Design the piece that joins a robot's shoulder servo and reducer to its cast base. Heights are from the base's deck, all on the shoulder's axis.

- Base: a pocket 133.6 mm across and 10 mm deep, a 94 mm bore below it, and ten M4 threads on a 123 mm circle, the first at 0°.
- Reducer, standing at deck height: 110 mm outside, its flange flat from 88 mm outward, twelve M4 screws on 102 mm, the first at 15°. It is filled with grease.
- Servo, hanging below with its face at −10 mm: 60 mm square flange with its corners rounded to 8 mm, 50 mm spigot 3 mm high, four M4 screws on 70 mm, the first at 45°, 14 mm shaft.
- The arm turns 5 mm above the deck.
- Peak torque is 178 N m. In a rare overrun, a stop on the reducer's flange takes about 28 kN at 50.5 mm radius. Two 5 mm dowels, at 51 mm radius and ±5°, bring it down; they end 8 mm below the deck.
- No grease may reach the servo.
- 1,000 a year.

Nearly every seat is round and must share one axis, so the plate is turned from 6061, then drilled. It is 133 mm across and 10 mm thick. A ring below centres it in the 94 mm bore; its own 82 mm bore clears the servo's corners. A 2 mm rim above centres the reducer.

The 10 mm between servo and reducer hold a 3.5 mm spigot recess, a 5 mm shaft seal and a 1.5 mm lip. An O-ring groove lies inside the reducer's screws, and the servo's threads are blind, so grease has no way out.

In an overrun, twelve M4 at 4 kN and a friction of 0.15 hold about 7 kN. The dowels bear the other 21 kN: 21,000 / (2 × 5 × 8) = 263 MPa, while a hole in this alloy yields under a pin at about 380 MPa. The plate then slips within its own screws' clearance, so the zero must be checked afterwards.

The part in build123d (millimetres):

```python
"""Shoulder plate."""

import math
from dataclasses import dataclass
from build123d import *

DECK = 250
DOWEL_TIGHT, DOWEL_FREE = 0.03, 0.02  # a dowel's seat is reamed under size, and the hole that it locates over size
ARC_DOWEL, ARC_DOWEL_TURN = (5, 45), 5


@dataclass(frozen=True)
class Servo:
    """A flange-mounted AC servo with a multi-turn absolute encoder."""
    side: float
    corner: float
    flange: float
    body: float
    length: float
    spigot: float
    spigot_h: float
    circle: float
    shaft: float
    shaft_h: float
    screws: tuple
    rated: float
    peak: float


@dataclass(frozen=True)
class Reducer:
    """A hat-type strain wave unit with its crossed roller bearing. Heights count from the flexspline's flange."""
    outer: float
    outer_h: float
    outer_circle: float
    gear: float
    gear_circle: float
    cup: float
    inner_h: float
    height: float
    thread: int
    ratio: int
    motor_face: float


SERVO_400 = Servo(60, 8, 7, 70, 92, 50, 3, 70, 14, 30, (45, 135, 225, 315), 1.27, 3.8)
SIZE_25 = Reducer(110, 22, 102, 85, 77, 62, 24, 37, 4, 80, -10)
SIZE_20 = Reducer(90, 19, 84, 70, 62, 50, 21, 33, 3, 50, -10)
SEAL_D, SEAL_H, SEAL_LIP, SPIGOT_SOCKET, CORD, GROOVE = 24, 5, 20, SERVO_400.spigot_h + 0.5, 1.5, (2, 1.15)
SERVO_THREAD = 6.2  # blind, so that no hole opens into the grease
PLATE_D, PLATE_T, PLATE_PILOT, PLATE_CIRCLE = 133, 10, 94, 123
FLANGE_FIRST = 15
PITCH = {3: 0.5, 4: 0.7, 5: 0.8, 6: 1, 16: 1}  # coarse, but for M16, which has a fine pitch
CLEARANCE = {3: 3.4, 4: 4.5, 5: 5.5, 6: 6.6, 8: 9}
CAP_HEAD = {3: 5.5, 4: 7, 5: 8.5}
UP = (0, 0, 1)
DOWN = (0, 0, -1)
SIDES = (-1, 1)
CUT = Mode.SUBTRACT


def polar(r, angle, x=0, y=0):
    return x + r * math.cos(math.radians(angle)), y + r * math.sin(math.radians(angle))


def circle_of(d, count, z, first=0, x=0):
    """Points on a bolt circle."""
    return [(*polar(d / 2, first + k * 360 / count, x), z) for k in range(count)]


def outline(*corners):
    """A sketch through corners (x, y), or (x, y, radius) where they are rounded."""
    turns = []
    for before, corner, after in zip(corners[-1:] + corners[:-1], corners, corners[1:] + corners[:1]):
        at, r = Vector(*corner[:2]), corner[2] if len(corner) > 2 else 0
        a, b = (Vector(*before[:2]) - at).normalized(), (Vector(*after[:2]) - at).normalized()
        half = math.radians(a.get_angle(b)) / 2
        run = r / math.tan(half) if r else 0
        turns.append((at + a * run, at + (a + b).normalized() * (r / math.sin(half) - r) if r else None, at + b * run))
    edges = []
    for (start, middle, end), following in zip(turns, turns[1:] + turns[:1]):
        if middle is not None:
            edges.append(Edge.make_three_point_arc(start, middle, end))
        if (following[0] - end).length > 1e-6:
            edges.append(Edge.make_line(end, following[0]))
    return Face(Wire(edges))


def turned(profile, mode=Mode.ADD, plane=Plane.XY):
    """Revolves a profile of (radius, height) corners about a plane's normal."""
    revolve(Plane(plane.origin, x_dir=plane.x_dir, z_dir=-plane.y_dir) * outline(*profile), Axis(plane.origin, plane.z_dir), mode=mode)


def ring(bore, outside, z0, z1):
    return [(bore / 2, z0), (outside / 2, z0), (outside / 2, z1), (bore / 2, z1)]


def facing(point, way):
    return Location(Plane(point, z_dir=way))


@dataclass(frozen=True)
class Holes:
    """Like holes at points on a face, which looks along out."""
    points: list
    out: tuple
    d: float
    depth: float
    tapped: bool = False
    reamed: bool = False
    blind: bool = False
    counterbore: tuple = None
    countersink: float = 0

    @property
    def drill(self):
        return self.d - PITCH[self.d] if self.tapped else self.d

    @property
    def drill_depth(self):
        return self.depth + 3 * PITCH[self.d] if self.tapped and self.blind else self.depth

    def profile(self):
        r, mouth = self.d / 2, 0.01
        if self.counterbore:
            wide, deep = self.counterbore
            corners = [(wide / 2, mouth), (wide / 2, -deep), (r, -deep)]
        elif self.countersink:
            corners = [(self.countersink / 2 + mouth, mouth), (r, r - self.countersink / 2)]
        else:
            corners = [(r, mouth)]
        corners.append((r, -self.depth))
        if self.tapped and self.blind:
            corners += [(self.drill / 2, -self.depth), (self.drill / 2, -self.drill_depth)]
        point = self.drill / 2 * math.tan(math.radians(20)) if self.blind else 0
        return [(0, mouth), *corners, (0, -self.drill_depth - point)]

    def seats(self, lift=0):
        """Where the screws stand."""
        sunk = self.counterbore[1] if self.counterbore else 0
        return [facing(Vector(p) + Vector(self.out) * (lift - sunk), self.out) for p in self.points]

    def threads(self):
        return [{"male": False, "d": self.d, "pitch": PITCH[self.d], "from": list(p), "to": list(Vector(p) - Vector(self.out) * self.depth)} for p in self.points]


def tapped(points, out, size, depth, blind=True):
    return Holes(points, out, size, depth, tapped=True, blind=blind)


def passing(points, out, size, depth, sunk=0):
    """Clearance holes, counterbored for a cap head if sunk."""
    return Holes(points, out, CLEARANCE[size], depth, counterbore=(CAP_HEAD[size] + 1, sunk) if sunk else None)


def drill(*patterns):
    for holes in patterns:
        tool = Solid.revolve(Plane.XZ * outline(*holes.profile()), 360, Axis.Z)
        add([facing(p, holes.out) * tool for p in holes.points], mode=CUT)


def at_height(points, z):
    return [(x, y, z) for x, y, *_ in points]


PLATE_TAPS = tapped(circle_of(PLATE_CIRCLE, 10, DECK - PLATE_T), UP, 4, 9.5)
FLANGE_RING = {SIZE_25: 91, SIZE_20: 75}


def groove_for(ring_bore, face, way):
    """The profile of an O-ring's groove, sunk from a face."""
    middle = ring_bore + CORD
    return ring(middle - GROOVE[0], middle + GROOVE[0], face, face + way * GROOVE[1])


def servo_screws(servo, z, x=0):
    return [(*polar(servo.circle / 2, angle, x), z) for angle in servo.screws]


def turn_up(profiles):
    outside, inside = profiles
    turned([*outside, *(inside[::-1] or [(0, outside[-1][1]), (0, outside[0][1])])])


def shoulder_plate_profiles():
    """The origin is on the servo's face"""
    r, pilot, seat, spigot, seal, low, lip = PLATE_D / 2, PLATE_PILOT / 2 - 0.07, SIZE_25.outer / 2, SERVO_400.spigot / 2, SEAL_D / 2, -4, PLATE_T + 2
    socket = SPIGOT_SOCKET
    return ([(pilot - 0.5, low), (pilot, low + 0.5), (pilot, 0), (r - 0.5, 0), (r, 0.5), (r, PLATE_T - 0.3), (r - 0.3, PLATE_T), (seat + 2, PLATE_T), (seat + 2, lip)],
            [(41, low), (41, 0), (spigot + 0.5, 0), (spigot, 0.5), (spigot, socket), (seal + 0.5, socket),
             (seal, socket + 0.5), (seal, socket + SEAL_H), (SEAL_LIP / 2, socket + SEAL_H),
             (SEAL_LIP / 2, PLATE_T), (seat, PLATE_T), (seat, lip - 0.5), (seat + 0.5, lip)])


PLATE_SCREWS = passing(at_height(PLATE_TAPS.points, PLATE_T), UP, 4, PLATE_T, sunk=4.2)
SHOULDER_REDUCER_TAPS = tapped(circle_of(SIZE_25.outer_circle, 12, PLATE_T, FLANGE_FIRST), UP, 4, PLATE_T, blind=False)
SHOULDER_MOTOR_TAPS = tapped(servo_screws(SERVO_400, 0), DOWN, 4, SERVO_THREAD)


def arc_dowels(z, fit=DOWEL_FREE):
    """The holes for the shoulder stop's dowels, through a piece of that height"""
    return Holes([(*polar(SIZE_25.outer_circle / 2, side * ARC_DOWEL_TURN), z) for side in SIDES], UP, ARC_DOWEL[0] + fit, z, reamed=True)


with BuildPart() as plate:
    turn_up(shoulder_plate_profiles())
    turned(groove_for(FLANGE_RING[SIZE_25], PLATE_T, -1), CUT)
    drill(PLATE_SCREWS, SHOULDER_REDUCER_TAPS, SHOULDER_MOTOR_TAPS, arc_dowels(PLATE_T, -DOWEL_TIGHT))

result = plate.part
```
